Design the underside closure of a 0.5 kg bench centrifuge.
- Datum: rotor axis, z up from the bench, front +y.
- Fits inside the body's skirt, which ends at z 10. There the inside has a round front of 74.2 mm radius, flanks tangent to 10.7 mm corners centred at x ±42, y -76, and a flat rear at y -83 for x within ±35. It narrows upward by 6.5 degrees a side, but at the flat rear by only 0.7.
- Screws into four bosses that end at z 39: x ±52, y -48 and x ±38, y 46. The screws are 2.9 x 9.5 mm tapping, heads 5.5 mm across.
- Six rubber feet, 8 mm high, with 5 mm necks that grip a 2.3 mm floor: at y 67.5 and y -73 on the centre line, and at x ±56, y ±35.
- Up to 20 W of heat inside.
- Drips fall at x 35, y -80 to -62, and must leave.
- 20,000 a year.

This is a tray that a plain two-plate mould can make in ABS, with every feature drawn along z. The floor is 2.3 mm, from z 8 to 10.3, as the feet need. Its edge follows the skirt with 0.3 mm play, 0.2 at the flat rear, and turns up into a 1.4 mm rim, 3 mm high, which locates the tray and stiffens it.

The bosses end high above the floor, so four hollow towers rise to z 39. Each screw goes up inside a tower, through a bore of at least 6.6 mm, and clamps a 2.3 mm end wall. That leaves 7.2 mm of screw in the boss, point included.

A ring rib and four radial ribs, 1.4 mm at the root, stiffen the floor with little risk of sink marks. Inside the ring, seven slots of 30 x 2.5 mm let warm air move. A 22 x 6 mm slot at x 35 lies under the drips and lets them straight out.

CAD program (build123d, mm):

```python
"""Base."""

import math
from functools import cache
from build123d import *

WALL = 2.3
LEDGE_Z = 49.5
LEDGE_R, TAPER = 72, 6.5
CORNER_X, CORNER_Y, CORNER_R = 42, -76, 8.5
PANEL_HALF, PANEL_DRAFT = 33.5, 0.7
PANEL_T = 1.5  # the skirt's flat rear is thinner than its wall
CLEAR_D = 3.3
HINGE_Y, HINGE_Z, KNUCKLE_R = -80.5, 53, 3.5
PLAY = 0.3
FIN_X = 35.2
FIN_TOE_Y = HINGE_Y + 16
FOOT_H = 8
FOOT_NECK_D = 5
FEET = [(0, 67.5), (0, -73), *[(x, y) for x in (-56, 56) for y in (-35, 35)]]
TOWERS, TOWER_Z = [(-52, -48), (52, -48), (-38, 46), (38, 46)], 39


def tan(degrees):
    return math.tan(math.radians(degrees))


def outline(points):
    """A face through (u, v) or (u, v, corner radius)."""
    with BuildSketch() as sketch:
        with BuildLine():
            Polyline([p[:2] for p in points], close=True)
        make_face()
        for u, v, radius in (p for p in points if len(p) == 3):
            fillet(sketch.vertices().sort_by_distance((u, v, 0))[0], radius)
    return sketch.face()


def mirrored(half):
    """The corners of a symmetric outline, from its right half."""
    return half + [(-p[0], *p[1:]) for p in reversed(half)]


def turned(points):
    """A body of revolution about z through (r, z)."""
    with BuildPart() as body:
        with BuildSketch(Plane.XZ):
            add(outline(points))
        revolve(axis=Axis.Z)
    return body.part


def drawn(face, plane, start, end, draft=0):
    """A prism of this face along the plane's normal, narrowing from start to end."""
    with BuildPart() as body:
        extrude(face, abs(end - start), taper=draft)
        if (body.part.center().Z > 0) != (end > start):
            mirror(about=Plane.XY, mode=Mode.REPLACE)
    return plane.offset(start) * body.part


def plan(front_r, corner_r, corner_y=CORNER_Y):
    """Round in front, with tangent flanks that run back to two round corners."""
    angle = math.atan2(corner_y, CORNER_X) + math.acos((front_r - corner_r) / math.hypot(CORNER_X, corner_y))
    normal = Vector(math.cos(angle), math.sin(angle))
    flank_from, flank_to = normal * front_r, Vector(CORNER_X, corner_y) + normal * corner_r
    with BuildSketch() as sketch:
        with BuildLine():
            Line(flank_from, flank_to)
            RadiusArc(flank_to, (CORNER_X, corner_y - corner_r), corner_r)
            mirror(about=Plane.YZ)
            ThreePointArc(flank_from, (0, front_r), (-flank_from.X, flank_from.Y))
            Line((-CORNER_X, corner_y - corner_r), (CORNER_X, corner_y - corner_r))
        make_face()
    return sketch.face()


def panel_y(z):
    return HINGE_Y - KNUCKLE_R - (HINGE_Z - z) * tan(PANEL_DRAFT)


def skirt(inset, bottom, top):
    """The tapered body with its sunk rear panel, inset from the outside."""
    grow = (LEDGE_Z - bottom) * tan(TAPER) - inset
    half, rear = PANEL_HALF + 0.7 * inset, panel_y(top) + inset * PANEL_T / WALL
    with BuildPart() as body:
        add(drawn(plan(LEDGE_R + grow, CORNER_R + grow), Plane.XY, bottom, top, TAPER))
        if not inset:
            fillet(body.edges().group_by(Axis.Z)[-1], 0.4)
        add(drawn(outline(mirrored([(half, rear), (half + 4, rear - 10)])), Plane.XY, top, bottom, PANEL_DRAFT), mode=Mode.SUBTRACT)
    return body.part


@cache
def make_base():
    top, inset = FOOT_H + WALL, WALL + PLAY
    with BuildPart() as base:
        add(skirt(inset, FOOT_H, top + 3))
        with BuildSketch(Plane.XY.offset(top)):
            add(Pos(0, 0, -top - 3) * base.faces().sort_by(Axis.Z)[-1])
            offset(amount=-1.4, kind=Kind.INTERSECTION)
        extrude(amount=3, mode=Mode.SUBTRACT)
        # Ribs, vents, the drain under the drips and the holes for the feet
        add(turned([(29.3, top), (30.7, top), (30.6, top + 3), (29.4, top + 3)]))
        with PolarLocations(0, 4, 0):
            add(drawn(outline([(-0.7, top), (0.7, top), (0.6, top + 3), (-0.6, top + 3)]), Plane.YZ, 30, 61))
        with BuildSketch(Plane.XY.offset(FOOT_H)):
            with GridLocations(6, 0, 7, 1):
                SlotOverall(30, 2.5, rotation=90)
            with Locations((FIN_X, FIN_TOE_Y - 5)):
                SlotOverall(22, 6, rotation=90)
            with Locations(FEET):
                Circle(FOOT_NECK_D / 2)
        extrude(amount=WALL, mode=Mode.SUBTRACT)
        with Locations(TOWERS):
            add(turned([(0, top), (5.4, top), (4.9, TOWER_Z), (0, TOWER_Z)]))
            add(turned([(0, FOOT_H), (3.7, FOOT_H), (3.3, TOWER_Z - WALL), (CLEAR_D / 2, TOWER_Z - WALL), (CLEAR_D / 2, TOWER_Z), (0, TOWER_Z)]), mode=Mode.SUBTRACT)
    return base.part


result = make_base()
```
